Closing a servo motor's encoder end, this part stays within a 90 mm square. Distances run rearward from the stator's face, which has an 84 mm register 3 deep and, at radius 44.7, 250°, a slot for the 2.5 x 8 mm spring pin that this part holds, 2.5 out. Four M4 bolts on a 94 mm circle from 31.2° clamp here, heads seated at 43.5. A 32 x 9 bearing starts at 14.5, loaded with 72 N, with a 4 mm, 115 N spring behind. The winding's insulator, 80.6 mm across, reaches back to 13.5, and a socket on its wiring board, 21 or more above the axis, to 20.8. Behind the bearing a 30 mm coupling turns, from 30.5.

The encoder needs an 83.2 mm recess from 40 to 53 and M4 threads on the bolts' circle from 58.8°. On its floor sit a cover (three M3, 74.5 mm circle, from 30°) and a sensor socket (two M3, 22 apart, radius 29.5, 203.5°) with a 9.6 x 3.6 plug passing through. A power connector's 34.5 x 4.5 tongue enters the top flat at 18, 4 off centre, with a 41 x 19 gasket at 21.7; M3 screws hold it at (-9, 33.5) and (17, 33.5); a third, at (15.5, 25), earths the motor: it clamps the connector's earth contact to a boss at 18.4, which must be bare metal. Yearly need: 40,000.

Two rooms back to back suit a die-casting with a core from each side, so a 3.5 mm bulkhead divides the winding's room from the encoder's recess. The die parts 14 mm behind the stator face, at a small step, and the outside leans 0.5° each way from there. A380 is then turned: spigot, clamping face and bearing seat in one chucking, because they set the rotor's place in the bore.

The bearing enters from the front, and a lip behind the spring's room takes the 115 N. Ribs join the bearing hub to the wall.

Bolt heads sink 9.5 mm into 7.3 mm bores, which leaves room for sealant above them. Three tall bosses let the connector's screws go in from the recess, so their heads end up under the cover and away from coolant. The tongue's window is 35 x 5 mm: 0.25 mm clear at each end, 0.5 mm in front, and flush behind, where the screws draw the tongue onto its bosses. The lobes are hollowed from the front: right into the corners at the encoder's holes, and beside the bolts, round which the hollow is only 11.5 mm deep.

CAD program (CadQuery, mm):

```python
"""Rear housing.

Z runs rearward along the shaft, and the stator's face lies at z = 82.
Seen from the rear, X points right and Y up; angles run anticlockwise from X.
"""

import math
import cadquery as cq

FLANGE = 90
STOCK = 0.6
NOSE = 0.2
REAR_DRAFT = 0.5
CORE_DRAFT = 2
DEEP_DRAFT = 1.5
RIB_T, CAST_R = 2.6, 0.8
SCALLOP_X, SCALLOP_Y, SCALLOP_R, LOBE_POCKET_R = 42, 17, 3.3, 2.65  # cores that hollow the lobes
STACK_OUTLINE = (44.8, 28.8, 5.5, 6.5)
REAR_OUTLINE = (45, 29.8, 4.5, 6)
STACK_REAR_Z = 82
STEP_Z = 93.5
REAR_PARTING_Z = 96
REAR_Z = 135
LOBE_CIRCLE, TIE_ANGLE = 94, 31.2
TIE_HOLE = 4.5
TIE_SEAT_Z = 125.5
TIE_BORE = 7.3
ENCODER_TAP_DEPTH = 8
REGISTER_D, SPIGOT_PLAY, SPIGOT_H, CAVITY_D = 84, 0.02, 2.6, 81.2
DOWEL_D = 2.5
DOWEL_L = 8
DOWEL_OUT = 2.5
DOWEL_R, DOWEL_ANGLE, DOWEL_LAND = 44.7, 250, 17.8  # its lobe's core keeps so far from the middle of the flat
SHEET, END_SHEETS = 0.5, 6
IRON_REAR_Z = STACK_REAR_Z - END_SHEETS * SHEET
REAR_BEARING, REAR_BEARING_Z = (15, 32, 9), 96.5  # 6002
REAR_HUB_D, REAR_HUB_Z, REAR_LIP_D, SPRING_ROOM, WELL_D, WELL_Z = 40, 95.5, 25, 4, 34, 111.5
RECESS_D, RECESS_MOUTH_D, RECESS_LEAD, FLOOR_Z = 83.2, 84, 2.6, 122
BULKHEAD_Z, CAVITY_TURNED_Z, REAR_RIB_Z, REAR_RIB_ANGLES, BOSS_RIB_Z = 118.5, 96.5, 110, (0, 270, 315), 105
BOSS_M3_D = 6.2
SHORT_BOSS_Z = 113
M3_TAP_DEPTH = 6.2
TALL_BOSS_D, HEAD_BORE, HEAD_SEAT_Z, TIE_CORE_DEPTH = (6.6, 9.2), 6.2, 117.6, 13  # bosses of the power connector's screws, at top and root
COVER_CIRCLE = 74.5
COVER_ANGLE = 30
SOCKET_ANGLE, SOCKET_R, SOCKET_SCREWS = 203.5, 29.5, 22
PIN_X = 0.6
LEAD_WINDOW = (12.6, 5.6)
PLUG_X, PLUG_Z = 4, 100
TONGUE_W = 30
TONGUE_SCREWS = 26
TONGUE_SCREW_Y = -11.5
POST_T = 4.5
CONTACT_T = 0.8
EYE_AT = (11.5, -20)
GASKET, GASKET_R, GASKET_Z, GASKET_T, GASKET_SQUEEZE, GASKET_PLAY = (41, 19), 3, 3.7, 2, 0.75, 0.6
WINDOW_W, WINDOW_DEPTH = 5, 15.5


def polar(radius, angle):
    return radius * math.cos(math.radians(angle)), radius * math.sin(math.radians(angle))


def turned_by(point, angle):
    """A point of the XY plane, turned about Z."""
    c, s = polar(1, angle)
    return point[0] * c - point[1] * s, point[0] * s + point[1] * c


def lean(height, angle):
    """How far a drafted wall leans over its height."""
    return height * math.tan(math.radians(angle))


LOBE_ANGLES = [angle + 90 * k for angle in (TIE_ANGLE, 90 - TIE_ANGLE) for k in range(4)]
TIE_HOLES = [polar(LOBE_CIRCLE / 2, angle) for angle in LOBE_ANGLES[:4]]
ENCODER_HOLES = [polar(LOBE_CIRCLE / 2, angle) for angle in LOBE_ANGLES[4:]]
DOWEL_AT = polar(DOWEL_R, DOWEL_ANGLE)
COVER_HOLES = [polar(COVER_CIRCLE / 2, COVER_ANGLE + 120 * k) for k in range(3)]
SOCKET_HOLES = [turned_by((SOCKET_R, side * SOCKET_SCREWS / 2), SOCKET_ANGLE) for side in (-1, 1)]
TONGUE_HOLES = [(PLUG_X + side * TONGUE_SCREWS / 2, FLANGE / 2 + TONGUE_SCREW_Y) for side in (-1, 1)]
EARTH_AT = (PLUG_X + EYE_AT[0], FLANGE / 2 + EYE_AT[1])
TONGUE_SEAT_Z, EARTH_SEAT_Z = PLUG_Z + POST_T / 2, PLUG_Z + CONTACT_T / 2
GASKET_SEAT_Y = FLANGE / 2 - GASKET_T + GASKET_SQUEEZE
M3_DRILL, M4_DRILL, PAST_TAP = 2.5, 3.3, 1.3  # tap drills, and how much deeper than the thread they go
DRILL_STOCK, M4_CORE = 0.4, (2.9, 8.7)  # left in cored holes; the cored lead of a 3.3 hole, across and deep
SPIGOT_R = (REGISTER_D - SPIGOT_PLAY) / 2
SPRING_SEAT_Z = REAR_BEARING_Z + REAR_BEARING[2] + SPRING_ROOM
LOBE_R = 55
REAR_BORE = [(REAR_BEARING[1] / 2 + 0.4, REAR_HUB_Z), (REAR_BEARING[1] / 2, REAR_HUB_Z + 0.8), (REAR_BEARING[1] / 2, SPRING_SEAT_Z, NOSE),
             (REAR_LIP_D / 2, SPRING_SEAT_Z), (REAR_LIP_D / 2, WELL_Z + 1)]
REAR_CAVITY = [(CAVITY_D / 2 + 0.5, STACK_REAR_Z - SPIGOT_H), (CAVITY_D / 2, STACK_REAR_Z - SPIGOT_H + 1.2), (CAVITY_D / 2, CAVITY_TURNED_Z), (CAVITY_D / 2 - 1, CAVITY_TURNED_Z + 1)]
REAR_RECESS = [(RECESS_MOUTH_D / 2, REAR_Z), (RECESS_D / 2, REAR_Z - RECESS_LEAD), (RECESS_D / 2, FLOOR_Z, NOSE), (WELL_D / 2 - 1, FLOOR_Z)]


def spigot_contour(face_z, way):
    """The spigot that enters the end laminations, and the face that the stack is clamped on."""
    end = face_z + way * SPIGOT_H
    return [(CAVITY_D / 2 - 1.5, end), (SPIGOT_R - 0.3, end), (SPIGOT_R, end - way * 0.5), (SPIGOT_R, face_z), (LOBE_R, face_z)]


def shape(*points):
    """A face through corners (a, b) or (a, b, corner radius)."""
    sketch = cq.Sketch().face(cq.Wire.makePolygon([cq.Vector(p[0], p[1], 0) for p in points], close=True))
    for a, b, radius in (p for p in points if len(p) == 3):
        sketch = sketch.vertices(cq.NearestToPointSelector((a, b, 0))).fillet(radius).reset()
    return sketch


def turn(*points):
    """Revolves a half section (r, z) about Z."""
    return cq.Workplane("XZ").placeSketch(shape(*points)).revolve(360, (0, 0, 0), (0, 1, 0))


def copies(tool, places, z=0):
    return cq.Workplane().newObject([tool.val().moved(cq.Location((x, y, z))) for x, y in places])


def turn_off(part, contour, beyond_z):
    """Takes off all that lies between a faced contour and beyond_z."""
    return part.cut(turn(*contour, (contour[-1][0], beyond_z), (contour[0][0], beyond_z)))


def bore_out(part, contour):
    return part.cut(turn(*contour, (0, contour[-1][1]), (0, contour[0][1])))


def drill(part, places, z, way, d, depth):
    """Drilled holes with a 118 degree point, from station z toward way (1 or -1)."""
    bit = turn((0, 0), (d / 2, 0), (d / 2, way * depth), (0, way * (depth + 0.3 * d)))
    return part.cut(copies(bit, places, z))


def counterbore(part, places, z, way, d, depth):
    return part.cut(cq.Workplane(origin=(0, 0, z)).pushPoints(places).circle(d / 2).extrude(way * depth))


def core_pins(part, places, z, way, d, depth):
    """Cast leads for the drill, of diameter d at the mouth."""
    pin = turn((0, 0), (d / 2, 0), (d / 2 - lean(depth, DEEP_DRAFT), way * depth, 0.5), (0, way * depth))
    return part.cut(copies(pin, places, z))


def drafted(sketch, z, amount, angle):
    """Extrudes a sketch along Z from station z, its walls leaning in by the draft angle."""
    return cq.Workplane(origin=(0, 0, z)).placeSketch(sketch).extrude(amount, taper=angle)


def ribs(part, angles, inner_r, outer_r, floor_z, top_z):
    """Radial ribs with rounded roots and crests."""
    root, sunk_z = RIB_T / 2 + lean(abs(top_z - floor_z), CORE_DRAFT), floor_z - math.copysign(1, top_z - floor_z)
    section = about_y([(root + 1.5, sunk_z), (root + 1.5, floor_z), (root, floor_z, CAST_R), (RIB_T / 2, top_z, CAST_R)])
    rib = cq.Workplane("YZ", origin=(inner_r, 0, 0)).placeSketch(shape(*section)).extrude(outer_r - inner_r)
    for angle in angles:
        part = part.union(rib.rotate((0, 0, 0), (0, 0, 1), angle))
    return part


def body_outline(sizes, grown=0):
    """The square with notched corners that stack and housings share."""
    half, notch, corner_r, notch_r = sizes[0] + grown, sizes[1] + grown, sizes[2] + grown, sizes[3] - grown
    quarter = [(half, notch, corner_r), (notch, notch, notch_r), (notch, half, corner_r)]
    return shape(*[(*turned_by(p, 90 * k), p[2]) for k in range(4) for p in quarter])


def about_y(side):
    """Corners on one side of Y, followed by those on the other."""
    return [*side, *[(-p[0], *p[1:]) for p in reversed(side)]]


def lobe_core(angle, open_corner):
    """The ridge on the main core that hollows a lobe: beside its tie bolt, or else right into its corner."""
    hole_x, hole_y = polar(LOBE_CIRCLE / 2, TIE_ANGLE)
    near, inner_x = DOWEL_LAND if abs(angle - DOWEL_ANGLE) < 15 else SCALLOP_Y - SCALLOP_R, CAVITY_D / 3
    if open_corner:
        far, outer_x, corner_r = hole_y + LOBE_POCKET_R, hole_x + LOBE_POCKET_R, LOBE_POCKET_R
    else:
        far, outer_x, corner_r = SCALLOP_Y + SCALLOP_R, SCALLOP_X, SCALLOP_R - 0.5
    corners = [(inner_x, near), (outer_x, near, corner_r), (outer_x, far, corner_r), (inner_x, far)]
    side = 1 if angle % 90 < 45 else -1
    return shape(*[(*turned_by((x, side * y), angle - side * TIE_ANGLE), *r) for x, y, *r in corners])


def rear_casting():
    """As it leaves the die, which parts behind the step."""
    face_z, end_z, back_z = STACK_REAR_Z - STOCK, STACK_REAR_Z - SPIGOT_H - STOCK, REAR_Z + STOCK
    mouth_r, hub_r, seat_r, lip_r = CAVITY_D / 2 - 0.25, REAR_HUB_D / 2, REAR_BEARING[1] / 2 - STOCK, REAR_LIP_D / 2 - STOCK
    at_step = body_outline(STACK_OUTLINE, lean(STEP_Z - STACK_REAR_Z, REAR_DRAFT))
    at_parting = body_outline(REAR_OUTLINE)
    step = (
        cq.Workplane(origin=(0, 0, STEP_Z))
        .placeSketch(at_step, at_parting.moved(cq.Location((0, 0, REAR_PARTING_Z - STEP_Z))))
        .loft(ruled=True)
    )
    casting = (
        drafted(at_step, STEP_Z, face_z - STEP_Z, REAR_DRAFT)
        .union(step)
        .union(drafted(at_parting, REAR_PARTING_Z, back_z - REAR_PARTING_Z, REAR_DRAFT))
        .union(turn((0, end_z), (SPIGOT_R + 0.4, end_z), (SPIGOT_R + STOCK, face_z), (0, face_z)))
    )
    # Room for the end turns, wiring board and socket, round the bearing hub
    casting = casting.cut(
        turn((0, end_z), (mouth_r, end_z), (mouth_r - lean(BULKHEAD_Z - end_z, DEEP_DRAFT), BULKHEAD_Z, 1.5), (hub_r + lean(BULKHEAD_Z - REAR_HUB_Z, CORE_DRAFT), BULKHEAD_Z, 1.5),
             (hub_r, REAR_HUB_Z, 0.8), (0, REAR_HUB_Z))
    )
    for angle in LOBE_ANGLES:
        ridge = drafted(lobe_core(angle, angle % 90 > 45), end_z, BULKHEAD_Z - end_z, DEEP_DRAFT)
        casting = casting.cut(ridge.faces(">Z").edges().fillet(CAST_R))
    for angle in LOBE_ANGLES[:4]:  # at a tie bolt the ridge reaches into the corner only as far as its draft leaves the bolt room
        ridge = drafted(lobe_core(angle, True), end_z, STEP_Z - end_z, DEEP_DRAFT)
        casting = casting.cut(ridge.faces(">Z").edges().fillet(CAST_R))
    casting = ribs(casting, REAR_RIB_ANGLES, hub_r - 0.5, mouth_r + 0.5, BULKHEAD_Z, REAR_RIB_Z)
    boss_rib_angles = [math.degrees(math.atan2(p.y, p.x)) for p in (cq.Vector(*TONGUE_HOLES[0]), cq.Vector(*TONGUE_HOLES[1]) + cq.Vector(*EARTH_AT))]
    casting = ribs(casting, boss_rib_angles, hub_r - 0.5, mouth_r + 0.5, BULKHEAD_Z, BOSS_RIB_Z)
    # Screw bosses
    short = (BOSS_M3_D, BOSS_M3_D + 2 * lean(BULKHEAD_Z - SHORT_BOSS_Z, CORE_DRAFT))
    for places, top_z, (top_d, root_d) in ((TONGUE_HOLES, TONGUE_SEAT_Z - STOCK, TALL_BOSS_D), ([EARTH_AT], EARTH_SEAT_Z - STOCK, TALL_BOSS_D),
                                           (COVER_HOLES + SOCKET_HOLES, SHORT_BOSS_Z, short)):
        toe = root_d / 2 + 1.2
        boss = turn((0, top_z), (top_d / 2, top_z, 1.2), (root_d / 2, BULKHEAD_Z, CAST_R), (toe, BULKHEAD_Z), (toe, BULKHEAD_Z + 1), (0, BULKHEAD_Z + 1))
        casting = casting.union(copies(boss, places))
    # Cored leads of the holes in the lobes and in the tall bosses
    casting = core_pins(casting, TIE_HOLES, STEP_Z - CAST_R, 1, TIE_HOLE - DRILL_STOCK, TIE_CORE_DEPTH + CAST_R)
    casting = core_pins(casting, ENCODER_HOLES, BULKHEAD_Z - CAST_R, 1, M4_CORE[0], FLOOR_Z - BULKHEAD_Z + CAST_R)
    casting = core_pins(casting, TIE_HOLES, back_z, -1, TIE_BORE - DRILL_STOCK, back_z - TIE_SEAT_Z - STOCK)
    casting = core_pins(casting, TIE_HOLES, TIE_SEAT_Z + STOCK, -1, TIE_HOLE - DRILL_STOCK, TIE_CORE_DEPTH)
    casting = core_pins(casting, ENCODER_HOLES, back_z, -1, *M4_CORE)
    casting = core_pins(casting, [*TONGUE_HOLES, EARTH_AT], FLOOR_Z + STOCK, -1, HEAD_BORE - DRILL_STOCK, FLOOR_Z - HEAD_SEAT_Z)
    casting = core_pins(casting, [*TONGUE_HOLES, EARTH_AT], HEAD_SEAT_Z + STOCK, -1, *M4_CORE)
    # Cored bearing bore, coupling well, encoder recess, and the window for the thermistor's plug
    casting = bore_out(casting, [(seat_r + 0.3, REAR_HUB_Z), (seat_r - 0.2, SPRING_SEAT_Z - STOCK), (lip_r + 0.1, SPRING_SEAT_Z - STOCK), (lip_r - 0.1, WELL_Z)])
    casting = bore_out(casting, [(RECESS_D / 2 - 0.2, back_z), (RECESS_D / 2 - 0.7, FLOOR_Z + STOCK, 0.8), (WELL_D / 2, FLOOR_Z + STOCK), (WELL_D / 2 - 0.5, WELL_Z, 0.8), (lip_r - 1, WELL_Z)])
    window = (
        cq.Workplane(origin=(SOCKET_R + PIN_X, 0, FLOOR_Z + STOCK))
        .slot2D(*LEAD_WINDOW, 90)
        .extrude(BULKHEAD_Z - FLOOR_Z - STOCK, taper=2 * CORE_DRAFT)
        .rotate((0, 0, 0), (0, 0, 1), SOCKET_ANGLE)
    )
    return casting.cut(window)


top = cq.Plane(origin=(PLUG_X, FLANGE / 2, PLUG_Z), xDir=(1, 0, 0), normal=(0, -1, 0))
housing = rear_casting()
housing = turn_off(housing, spigot_contour(STACK_REAR_Z, -1), IRON_REAR_Z - 2)
housing = housing.cut(turn(*REAR_CAVITY, (REAR_CAVITY[-1][0], REAR_CAVITY[0][1])))
housing = bore_out(housing, REAR_BORE)
housing = turn_off(housing, [(LOBE_R, REAR_Z), *REAR_RECESS], REAR_Z + 2)
housing = counterbore(housing, TIE_HOLES, REAR_Z, -1, TIE_HOLE, REAR_Z - STACK_REAR_Z)
housing = counterbore(housing, TIE_HOLES, REAR_Z, -1, TIE_BORE, REAR_Z - TIE_SEAT_Z)
housing = drill(housing, ENCODER_HOLES, REAR_Z, -1, M4_DRILL, ENCODER_TAP_DEPTH + PAST_TAP)
housing = counterbore(housing, ENCODER_HOLES, REAR_Z, -1, 4, ENCODER_TAP_DEPTH)
housing = drill(housing, [DOWEL_AT], STACK_REAR_Z, 1, DOWEL_D, DOWEL_L - DOWEL_OUT)
# Gasket seat, and the window for the power connector's tongue
housing = housing.cut(
    cq.Workplane(top)
    .center(0, GASKET_Z)
    .rect(GASKET[0] + GASKET_PLAY, GASKET[1] + GASKET_PLAY)
    .extrude(FLANGE / 2 - GASKET_SEAT_Y)
    .edges("|Y")
    .fillet(GASKET_R)
)
housing = housing.cut(
    cq.Workplane(top)
    .center(0, (POST_T - WINDOW_W) / 2)
    .slot2D(TONGUE_W + WINDOW_W, WINDOW_W)
    .extrude(WINDOW_DEPTH)
)
# The power connector's two screws and the earth screw go in from the recess, under the cover plate
housing = counterbore(housing, [EARTH_AT], EARTH_SEAT_Z, -1, TIE_BORE, 2 * STOCK)
housing = counterbore(housing, [*TONGUE_HOLES, EARTH_AT], FLOOR_Z, -1, M4_DRILL, FLOOR_Z - PLUG_Z)
housing = counterbore(housing, [*TONGUE_HOLES, EARTH_AT], FLOOR_Z, -1, HEAD_BORE, FLOOR_Z - HEAD_SEAT_Z)
housing = drill(housing, COVER_HOLES + SOCKET_HOLES, FLOOR_Z, -1, M3_DRILL, M3_TAP_DEPTH + 1)
housing = counterbore(housing, COVER_HOLES + SOCKET_HOLES, FLOOR_Z, -1, 3, M3_TAP_DEPTH)

result = housing
```
